- Guides a carbon brush on to a motor's commutator and feeds it with current: 9 A mean at most, 12.6 A rms. Datum: the guide's outer end, 70 mm from the shaft's axis.
- Brush: 16 mm along the shaft, 8 mm across, 26 mm long, pressed with 5 N. It must still be guided when worn to 14 mm.
- Commutator: 28 mm radius; the guide mustn't touch it.
- Contact plate: 19 × 11 mm, clamped on the outer end. Two sprung ears reach 9 mm inside, against the walls 16 mm apart.
- Phenolic tube: moulded round the outer 24 mm, and must hold the guide fast. It is 31 mm across, and 29 mm at its inner end.
- Lead: an M3 ring terminal on the side facing the drive end, 32 mm from the datum. The screw is M3 × 5, with 1.8 mm of ring and washers under its head.
- Two a motor: 6,000 a year.

The guide is a conductor and a slide at once. Brass C360 does both, and it drills and taps cleanly. Drawn box section is sawn to 40 mm and broached to 16.15 × 8.15 mm, which gives the brush 0.15 mm of play in a straight bore.

**Length.** The inner end stops 2 mm from the commutator. A brush worn to 14 mm so still has 12 mm inside the guide.

**Wall.** It is 3.9 mm thick. The terminal screw enters by 5 − 1.8 = 3.2 mm, so its tip stays 0.7 mm short of the brush. In a 3 mm wall it would stand 0.2 mm into the bore.

**Outside.** The section is 24 × 16 mm with corners of 4 mm radius, which leaves 1.5 mm of phenolic at the tube's narrow end. Square corners would leave less than 0.1 mm.

**Anchorage.** Two shallow drilled pits, 4 mm across and 12 mm from the outer end, fill with phenolic, so the guide can't slide out of the moulding.

The part in FreeCAD (millimetres):

```python
"""Brush guide."""

import FreeCAD as App
import Part
from FreeCAD import Vector

GUIDE = (24, 16, 40)
GUIDE_WALL = 4
GUIDE_CORNER = 4
BRUSH = (16, 8, 26)
BRUSH_PLAY = 0.15
TERMINAL_AT, ANCHOR_AT, ANCHOR_D, ANCHOR_DEPTH, TERMINAL_TAP = 32, 12, 4, 0.7, (3, 0.5)

guide = Part.makeBox(*GUIDE, Vector(-GUIDE[0] / 2, -GUIDE[1] / 2, -GUIDE[2]))
guide = guide.makeFillet(GUIDE_CORNER, [e for e in guide.Edges if e.BoundBox.ZLength > GUIDE[2] / 2])

bore = (BRUSH[0] + BRUSH_PLAY, BRUSH[1] + BRUSH_PLAY)
guide = guide.cut(Part.makeBox(*bore, GUIDE[2] + 2, Vector(-bore[0] / 2, -bore[1] / 2, -GUIDE[2] - 1)))

guide = guide.cut(Part.makeCylinder(TERMINAL_TAP[0] / 2, GUIDE_WALL, Vector(GUIDE[0] / 2, 0, -TERMINAL_AT), Vector(-1, 0, 0)))

for side in (1, -1):
    inward = Vector(-side, 0, 0)
    mouth = Vector(side * GUIDE[0] / 2, 0, -ANCHOR_AT)
    anchor = Part.makeCylinder(ANCHOR_D / 2, ANCHOR_DEPTH, mouth, inward)
    anchor = anchor.fuse(Part.makeCone(ANCHOR_D / 2, 0, 0.3 * ANCHOR_D, mouth + inward * ANCHOR_DEPTH, inward))
    guide = guide.cut(anchor)  # keys it into the moulding

result = guide.removeSplitter()
Part.show(result)
```
